At the front of each track of a small carrier, a disc turns the belt round and guides it. The belt's steel cores bear on it at a radius of 104 mm, between two rows of guide horns that stand 22 mm apart at their feet. The disc is welded to a hub of 59 mm diameter. On each side a conical cover, 3 mm thick, meets it in a ring of 138 to 144 mm diameter; near the hub the covers lie flat out to a radius of 38 mm, 21 mm away from the disc's face. The belt pulls with up to 4.4 kN. It works in mud and grit, and 400 are made a year.

The gap between the horns decides the thickness: 20 mm of S235 leaves 1 mm on each side at their feet. Plate this thick is laser-cut to a blank with its windows, then rim and bore are turned, because the belt needs a round path and the hub a close fit. The bore is 59.2 mm, which slides over the hub for welding.

The rim is 208 mm across with 2 mm chamfers, which lead the horns in.

Eight windows of 24 mm on a radius of 53 save about 0.6 kg. They end at a radius of 65, inside the covers' 69, so mud cannot enter them. Between neighbouring windows nearly 17 mm of metal remains, and 11 mm toward the bore.

The part in CadQuery (millimetres):

```python
"""Idler disc."""

import cadquery as cq

IDLER_D = 208
HUB_WAIST = 59
DISC_T, DISC_BORE, DISC_WINDOW, DISC_WINDOW_R = 20, HUB_WAIST + 0.2, 24, 53

disc = (
    cq.Workplane("XY")
    .cylinder(DISC_T, IDLER_D / 2)
    .edges("%CIRCLE")
    .chamfer(2)
    .faces(">Z")
    .workplane()
    .hole(DISC_BORE)
    .faces(">Z")
    .workplane()
    .polarArray(DISC_WINDOW_R, 0, 360, 8)      # under the covers
    .hole(DISC_WINDOW)
)

result = disc
```
